A hollow sheet-steel column carries the lift of a welding head on its front plate, which is only 1.9 mm thick. This stiffener stands upright behind that plate, 76 mm to one side of the middle, and a second one stands opposite. It joins the plate and the column's foot, both of steel.

Heights count from the foot's top face. The lift's pad covers the outside of the plate from 330 to 890 mm, the column's cap lies at 928, and the rear wall is 196 mm behind the front plate. The head hangs 395 mm ahead of the column and bends it forward with about 30 N·m, shared by the two. Leads cross behind the stiffeners, and a hand reaches in through a hatch in the rear wall. Make 400 a year.

The load per piece is 15 N·m, which any sheet would bear; what counts is how far the head nods. A flat plate on edge is the stiffest simple shape here. I cut it by laser from 3.04 mm S235, which welds readily to the thinner front plate.

It is 150 mm deep at the foot and tapers to 50 at the top. The foot end gets the longest weld and leaves 46 mm to the rear wall for leads; higher up the taper opens more room for them and for the hand. Up to the middle of the lift's pad the mean depth is about 116 mm, and the ribs alone would let the head sink roughly 0.05 mm, and that is a steady sag.

The length of 898.6 mm carries the rib 8 mm past the top of the lift's pad, so the whole pad is backed. It ends 30 mm below the cap. The front edge is straight for its full length, for welding to the plate.

CAD program (build123d, mm):

```python
"""Column rib, lying flat: x runs back from the front plate, y up from the foot's top face."""

from build123d import *

COLUMN_D = 200
COLUMN_H = 940
COLUMN_T = 1.9
COLUMN_FOOT = (380, COLUMN_D - 2 * COLUMN_T, 9.53)
RIB_T = 3.04
RIB_D = (150, 50)


def outline(points, radii=()):
    """A polygon; radii are (corner, radius)."""
    with BuildSketch() as sketch:
        with BuildLine():
            Polyline(*points, close=True)
        make_face()
        for corner, radius in radii:
            fillet(sketch.vertices().sort_by_distance((*corner, 0))[0], radius)
    return sketch.sketch


def prism(sketch, plane, length, mode=Mode.ADD):
    extrude(plane * sketch, length, dir=plane.z_dir, mode=mode)


high = COLUMN_H - COLUMN_T - COLUMN_FOOT[2] - 30
with BuildPart() as part:
    prism(outline([(0, 0), (RIB_D[0], 0), (RIB_D[1], high), (0, high)]), Plane.XY, RIB_T)

result = part.part
```
